A pool robot's filter cartridge has two open sides, each closed by a removable panel that stops dirt while water passes outward at up to about 1 kPa; 160,000 panels are needed a year. From the middle of the panel's foot, the flat seat is 260 mm wide and 174 mm high; slots 16.6 mm long lie under the foot at ±24 and ±92 mm, and open hooks beside the panel take hold at heights of about 26, 90 and 148 mm on the right, seen from outside, and 44, 106 and 164 mm on the left. Elastic straps pull on the top edge at ±70 mm, and owners rinse the panels with a hose and refit them by hand.

Water pushes the panel off its seat with up to 0.259 x 0.174 m² x 1 kPa = 45 N, so it is held all round. Four tabs stand in the foot slots, three on each side wedge into the hooks, and two pegs on top take the straps. Lowering the panel engages tabs and hooks together, without tools.

Between these holds the rim must stay straight, or dirt slips past. A rib all round brings the 4 mm frame to a depth of 7 mm, and to 11 mm at the top, where the holds are fewest. Glass-filled polypropylene adds stiffness and stands chlorine.

The mesh lies in the frame's seat side, a recess 0.5 mm deep, and the plastic is injection moulded over it, so there is no glued edge to peel. Dirt then collects on a smooth face that rinses clean. Upright, level and diagonal ribs divide the window into eight triangles and keep the mesh from bulging.

CAD program (CadQuery, mm):

```python
"""Filter frame. Lies flat, its foot at y = 0; the mesh is moulded into its underside."""

import math
import cadquery as cq

CASE_Y, CASE_Z, CASE_X = 130, (24, 200), (23, 14)  # half length, bottom and top, half thickness there
CASE_LEAN = math.degrees(math.atan2(CASE_X[0] - CASE_X[1], CASE_Z[1] - CASE_Z[0]))
PANEL_T, PANEL_RIM, MESH_T = 4, 7, 0.5
PANEL_FOOT = 25.9
PANEL_H, PANEL_RIB = 174, (7, 11)  # height; depth of its rim at the foot and at the top
TAB, FOOT_TAB_W, FOOT_TABS = (0.8, 3.1), 16, (24, 92)  # a tab's two faces, from the panel's seat
SIDE_HOOKS, SIDE_HOOK, HOOK_REACH = {1: (48, 112, 170), -1: (66, 128, 186)}, (3, 11), 5.5  # heights at each end; top of a hook's root and of its lip
MESH_SIZE = (2 * CASE_Y - PANEL_RIM, PANEL_H - PANEL_RIM + 1)
CLIP_Y = 70


def rounded_rect(width, height, r):
    return cq.Sketch().rect(width, height).vertices().fillet(r)


def side_tabs():
    """For each tab on a panel's two sides: the side, and where it starts and ends above the foot."""
    slant = math.cos(math.radians(CASE_LEAN))
    return [(end, (z + SIDE_HOOK[0] + 0.4 - PANEL_FOOT) / slant, (z + SIDE_HOOK[1] - PANEL_FOOT) / slant) for end, heights in SIDE_HOOKS.items() for z in heights]


def make_filter_mesh():
    return cq.Workplane(origin=(0, PANEL_H / 2, 0)).placeSketch(rounded_rect(*MESH_SIZE, 2)).extrude(MESH_T)


half = CASE_Y - 0.5
frame = cq.Workplane(origin=(0, PANEL_H / 2, 0)).placeSketch(rounded_rect(2 * half, PANEL_H, 2)).extrude(PANEL_T, taper=2)

# a rib all round stiffens the rim between its holds
width, height = 2 * (half - 0.3), PANEL_H - 2 * 0.3
rim_h = PANEL_RIB[1] - (PANEL_T - 1)
top_wall = 2.3
foot_wall = top_wall + rim_h * math.tan(math.radians(1))
rim_plane = cq.Workplane(origin=(0, PANEL_H / 2, PANEL_T - 1))
rim = rim_plane.placeSketch(rounded_rect(width, height, 2)).extrude(rim_h, taper=1)
recess = rim_plane.placeSketch(
    rounded_rect(width - 2 * foot_wall, height - 2 * foot_wall, 0.3),
    rounded_rect(width - 2 * top_wall, height - 2 * top_wall, 0.3).moved(cq.Location(cq.Vector(0, 0, rim_h))),
).loft(ruled=True)
rim_side = (
    cq.Workplane("YZ")
    .polyline([(0, 0), (PANEL_H, 0), (PANEL_H, PANEL_RIB[1]), (PANEL_H - 40, PANEL_RIB[0]), (0, PANEL_RIB[0])])
    .close()
    .extrude(CASE_Y, both=True)
)
frame = frame.union(rim.cut(recess).intersect(rim_side))

u, v = half - PANEL_RIM, PANEL_H / 2 - PANEL_RIM
slope, rib = v / u, 1.8
lean = rib * math.hypot(1, slope)
panes = [[((rib + lean) / slope, rib), (u, rib), (u, v - lean)], [(rib, rib * slope + lean), (u - lean / slope, v), (rib, v)]]
for pane in panes:
    window = (
        cq.Workplane(origin=(0, PANEL_H / 2, 0))
        .placeSketch(cq.Sketch().polygon(pane + pane[:1]).vertices().fillet(1))
        .extrude(PANEL_T, taper=-2)
    )
    windows = window.mirror("YZ", union=True).mirror("XZ", (0, PANEL_H / 2, 0), union=True)
    frame = frame.cut(windows)

foot_tabs = (
    cq.Workplane(origin=(0, 0, TAB[0]))
    .pushPoints([(side * x, (1 - 3.2) / 2) for x in FOOT_TABS for side in (1, -1)])
    .rect(FOOT_TAB_W, 1 + 3.2)
    .extrude(TAB[1] - TAB[0])
    .edges("|Z")
    .fillet(0.8)
)
frame = frame.union(foot_tabs)

root, tip = half - 1, CASE_Y + HOOK_REACH - 0.5
for end, low, high in side_tabs():
    tab = (
        cq.Workplane(origin=(end * (root + tip) / 2, (low + high) / 2, TAB[0]))
        .rect(tip - root, high - low)
        .extrude(TAB[1] - TAB[0])
        .edges("|Z")
        .fillet(0.8)
    )
    frame = frame.union(tab)

pegs = (
    cq.Workplane("XZ", origin=(0, PANEL_H - 1, 0))
    .pushPoints([(CLIP_Y, PANEL_T / 2), (-CLIP_Y, PANEL_T / 2)])
    .circle((PANEL_T - 0.4) / 2)
    .extrude(-9)
)
frame = frame.union(pegs).cut(make_filter_mesh())

result = frame
```
